A giant hand's finger has one actuator, at the knuckle. The fingertip has to curl by itself as the middle segment bends, through a rod that crosses that segment. Please design this rod.

It joins two parallel 12 mm pins, 327.6 mm apart. On each pin it turns on a bronze bush, 16 mm outside and 12 mm long, pressed into the rod. Half way along, it passes a slot 13 mm wide that keeps it central.

With the fingertip blocked and the actuator at its peak, the rod carries 1.1 kN, pulling or pushing. It swings slowly and gets damp. Eight fingers a year.

The rod only pulls and pushes along its length, so it is a straight flat bar with an eye at each end. 12 mm of thickness matches the bushes and leaves 0.5 mm on each side in the guide slot.

The ends have a 14 mm radius, and the sides run straight between them, 28 mm apart. Round each 16 mm bush seat that leaves 6 mm of metal. The load there is 1.1 kN on 2 × 6 × 12 mm, or 8 MPa.

When it pushes, buckling could be the limit. Over 328 mm, a 28 × 12 mm aluminium bar stands about 25 kN, so there is plenty in hand.

I use 6061-T6, laser-cut. It is light and firm enough to hold a pressed bush. The seats are reamed after cutting, because a laser edge is too rough and tapered for a press fit, and their spacing sets how far the tip curls.

CAD program (CadQuery, mm):

```python
"""Middle link."""

import math
import cadquery as cq

SEGMENT_LENGTH = 320
LINK_BUSH = (16, 12)
LINK_T = LINK_BUSH[1]
CRANK = 35
LINK_R = 14

link_length = math.hypot(SEGMENT_LENGTH, 2 * CRANK)

eyes = [(0, 0), (0, -link_length)]

result = (
    cq.Workplane("XZ")
    .pushPoints([(0, -link_length / 2)])
    .slot2D(link_length + 2 * LINK_R, 2 * LINK_R, 90)
    .pushPoints(eyes)
    .circle(LINK_BUSH[0] / 2)
    .extrude(LINK_T / 2, both=True)
)
```
